Inside a knitted force-feedback glove, this part passes a cord's pull to the fingertip, so that the knit neither stretches nor lets the cord's anchor tip. Datum: the last finger joint; y toward the tip, z out of the finger's back.

- Knit: on the back its inside is 9.0 mm above the datum at y 0 and 8.35 at y 22.5, then a round end to y 30.9. The back is fuller than a circle, by about 0.8 mm at its shoulders. On the palm's side the inside is 5.7 mm below the datum at y 0, and from y 13 on as deep as it is high.
- Anchor base: on the back outside the knit, 11.4 x 17.6 mm, centred at y 12.5. It is sewn through at y 4.9 and 20.1, x ±2.2 and ±4.3.
- Pull: 20 N toward the hand, about 9.5 mm above the knit.
- A 1.3 mm lead comes up under the base at y 5.5.
- The joint bends by 70°.
- Worn on bare skin, washed with the glove. 4,500 a year.

The pull has to end on the finger itself, so the part is a closed cap that bears on the fingertip's end and pad. Over the 15 mm end, 20 N makes 0.11 N/mm².

TPU gives with the finger, stands washing and can be sewn through. At 0.8 mm thick it follows the inside of the knit, which leaves 16.2 mm for the finger at the mouth and 15.1 near the tip.

The mouth is cut on a 28° slant. On the back it starts at y 3, so the whole base and both rows of stitches lie over the cap, and the base can't tip. On the palm's side it starts only at about y 12.3, which leaves the joint free to bend.

A 1.7 mm notch runs from the mouth to y 6.35 and lets the lead up between the stitches.

CAD program (build123d, mm):

```python
"""Finger thimble."""

import math
from itertools import accumulate
from statistics import mean
from build123d import *

DRAFT, SHUT_OFF = 1, 3.5  # of walls, and of windows where a mould's halves shut on each other
LEAD_WAY = 1.7
LEAD_Y = -7
CLOTH, BACK_FULL, HOOP_POINTS, HOOP_STEP = 0.9, 2.6, 20, 1.4  # the knit's thickness; a digit's back is fuller than an ellipse
SLEEVES = {
    "finger": [(45, 10.8, 10), (28, 10.3, 9.6), (22.5, 9.9, 9.25)],
    "little": [(36, 9.8, 9.3), (21, 9.5, 8.8), (16, 9, 8.3)],
    "thumb": [(31, 11, 11.3), (27.5, 11.2, 10)],
}
NOSE = [(0, 1), (0.33, 0.96), (0.62, 0.83), (0.84, 0.62), (0.96, 0.36), (1, 0.12)]  # a digit's end: way and size, as shares of its radius
THIMBLE_T, THIMBLE_SLANT, THIMBLE_BEHIND = 0.8, 28, 9.5  # its mouth leans so, from so far behind the anchor's middle
BLOCKS_AT = {"finger": (31.5, 12, 12.5), "little": (), "thumb": (13.5, 19.5)}


def point(place, *p):
    """A point of a placed piece."""
    return (place * Pos(*p)).position


def heading(place, *d):
    """A direction of a placed piece."""
    return point(place, *d) - place.position


def rib(x, y, tip, root, draft=DRAFT):
    """A rib or blade on the z axis: x by y at its tip, growing toward its root."""
    grow = 2 * abs(root - tip) * math.tan(math.radians(draft))
    return Solid.make_loft([Wire.make_rect(x, y, Plane.XY.offset(tip)), Wire.make_rect(x + grow, y + grow, Plane.XY.offset(root))], True)


def back_height(kind, k, y):
    """Of the knit over a bone."""
    length, root, end = SLEEVES[kind][k]
    return root + (end - root) * y / length


def hoop(place, half, back, belly):
    """Points round a digit, from its belly, a depth or a point of the hand, to its back, so high over the place, and on round."""
    top, under = point(place, 0, 0, back), Vector(belly) if isinstance(belly, tuple) else point(place, 0, 0, -belly)
    across, points = heading(place, half, 0, 0), []
    for k in range(HOOP_POINTS):
        sin, cos = math.sin(k * math.tau / HOOP_POINTS), -math.cos(k * math.tau / HOOP_POINTS)
        full = BACK_FULL if cos > 0 else 2
        points.append((top + under) / 2 + (across * sin + (top - under) * cos / 2) / (abs(sin) ** full + abs(cos) ** full) ** (1 / full))
    return points


def nose(kind, place):
    length, _, r = SLEEVES[kind][-1]
    return [hoop(place * Pos(0, length + way * r), *[size * r] * 3) for way, size in NOSE]


def weave(hoops):
    """Close rows of points on smooth lines through the hoops, and the row of each hoop."""
    spans = [max(round(mean((q - p).length for p, q in zip(a, b)) / HOOP_STEP), 2) for a, b in zip(hoops, hoops[1:])]
    marks = [0, *accumulate(spans)]
    lines = [Edge.make_spline(list(line), parameters=marks).geom_adaptor() for line in zip(*hoops)]
    return [[Vector(line.Value(j)) for line in lines] for j in range(marks[-1] + 1)], marks


def sunk(rows, j, depths, flat):
    """A row moved in square to the skin, or within its own plane, each point by its own depth."""
    row, before, after = rows[j], rows[max(j - 1, 0)], rows[min(j + 1, len(rows) - 1)]
    square = (row[HOOP_POINTS // 2] - row[0]).cross(row[HOOP_POINTS // 4] - row[0])
    return [p + (row[(i + 1) % HOOP_POINTS] - row[i - 1]).cross(square if flat else after[i] - before[i]).normalized() * deep
            for i, (p, deep) in enumerate(zip(row, depths))]


def knit_face(rows):
    """One smooth face through these rows, and its edges at the first and the last."""
    face = Face.make_surface_from_array_of_points([row + row[:1] for row in rows], min_deg=3)
    return face, *face.edges().filter_by(lambda edge: (edge @ 0 - edge @ 1).length < 0.01).sort_by(lambda edge: (edge @ 0 - rows[0][0]).length)


def flattened(row):
    plane = Plane(sum(row, Vector()) / HOOP_POINTS, z_dir=(row[HOOP_POINTS // 2] - row[0]).cross(row[HOOP_POINTS // 4] - row[-HOOP_POINTS // 4]))
    return [p.project_to_plane(plane) for p in row]


def tube(rows):
    """The solid through these rows."""
    face, *ends = knit_face([*rows[:-1], flattened(rows[-1])])
    return Solid(Shell([face, *(Face(Wire([end])) for end in ends)])).fix()


def thimble_form(kind, depth):
    """The end of a digit, about its last bone, this far under the knit's face."""
    hoops = [hoop(Pos(0, y), *[back_height(kind, -1, y)] * 3) for y in range(0, int(SLEEVES[kind][-1][0]) - 1, 4)]
    rows, _ = weave(hoops + nose(kind, Location()))
    return tube([sunk(rows, j, [depth] * HOOP_POINTS, j == 0) for j in range(len(rows))])


def thimble_mouth(kind):
    top = BLOCKS_AT[kind][-1] - THIMBLE_BEHIND
    return Plane((0, top, back_height(kind, -1, top) - CLOTH), (1, 0, 0), Vector(0, 1, 0).rotate(Axis.X, THIMBLE_SLANT))


def thimble_notch(kind):
    return Pos(0, BLOCKS_AT[kind][-1] + LEAD_Y, SLEEVES[kind][-1][1]) * Rot(-90, 0, 0) * rib(LEAD_WAY, 8, LEAD_WAY / 2, -8, SHUT_OFF)


kind = "finger"

with BuildPart() as cap:
    add(thimble_form(kind, CLOTH))
    add(thimble_form(kind, CLOTH + THIMBLE_T), mode=Mode.SUBTRACT)
    split(bisect_by=thimble_mouth(kind))
    add(thimble_notch(kind), mode=Mode.SUBTRACT)

result = cap.part
```
